Forty a year of the undriven pivot for a robot's wrist. It fixes to the side of the hand's housing and turns in a fork.

Measure outward from the housing's side. There is a 20 mm recess there, 2.5 mm deep, and four M5 threads at ±12 mm along the hand and ±24 mm across it. The fork's inner face is 7 mm out. Its sealed 6004 bearing (20 × 42 × 12) lies from 7 to 19 mm, and a closed cap covers it. The inner ring is about 27 mm over its shoulder. The hand swings ±90° at up to 15°/s. This side carries no drive torque, only about 400 N across the axis. Outdoors, and weight at the arm's end should be kept low.

With no torque to carry, this pivot can be aluminium, which saves weight at the end of the arm. It is turned from 6061 bar and anodised; the screw holes are drilled in a jig.

A 19.95 mm spigot, 2 mm long, centres it in the housing's recess. The flange is 68 mm across, just enough to surround the countersunk heads, whose centres lie 26.8 mm out. At 6 mm thick, it passes the fork with 1 mm to spare; proud screw heads would rub.

A 26 mm step, 1 mm high, bridges that gap and touches only the bearing's inner ring, so the seal and outer ring stay free. The 20 mm journal is 12 mm long, the bearing's width, and ends flush with it under the cap. 400 N at the bearing's middle bends it to 400 × 6 / 785 = 3 MPa.

The model, in CadQuery:

```python
"""Idle trunnion."""

import cadquery as cq

CLEAR = {3: 3.4, 4: 4.5, 5: 5.5, 6: 6.6, 8: 9, 10: 11}  # ISO 273
SUNK_HEAD = 2.24  # ISO 10642: head over thread
BEARINGS = {"7000": (10, 26, 8), "6002": (15, 32, 9), "7002": (15, 32, 9), "6202": (15, 35, 11), "6004": (20, 42, 12),
            "6005": (25, 47, 12), "6806": (30, 42, 7), "6809": (45, 58, 7)}  # bore, outside, width
RUN = 0.05
EDGE = 0.5
TRUNNION_D, TRUNNION_T, TRUNNION_SCREWS = 68, 6, [(x, z) for x in (-12, 12) for z in (-24, 24)]

TRUNNION_END = TRUNNION_T + 1 + BEARINGS["6004"][2]

SPIGOT_R = (20 - RUN) / 2
FLANGE_R = TRUNNION_D / 2

# Half the section. Outer corners get a lead-in.
trunnion = (
    cq.Workplane("XZ")
    .polyline([
        (0, -2),
        (SPIGOT_R - EDGE, -2),
        (SPIGOT_R, -2 + EDGE),
        (SPIGOT_R, 0),
        (FLANGE_R - EDGE, 0),
        (FLANGE_R, EDGE),
        (FLANGE_R, TRUNNION_T - EDGE),
        (FLANGE_R - EDGE, TRUNNION_T),
        (26 / 2, TRUNNION_T),
        (26 / 2, TRUNNION_T + 1),
        (20 / 2, TRUNNION_T + 1),
        (20 / 2, TRUNNION_END - EDGE),
        (20 / 2 - EDGE, TRUNNION_END),
        (0, TRUNNION_END),
    ])
    .close()
    .revolve(360, (0, 0, 0), (0, 1, 0))
)

trunnion = (
    trunnion.copyWorkplane(cq.Workplane("XY", origin=(0, 0, TRUNNION_T)))
    .pushPoints(TRUNNION_SCREWS)
    .cskHole(CLEAR[5], SUNK_HEAD * 5, 90)
)

result = trunnion
```
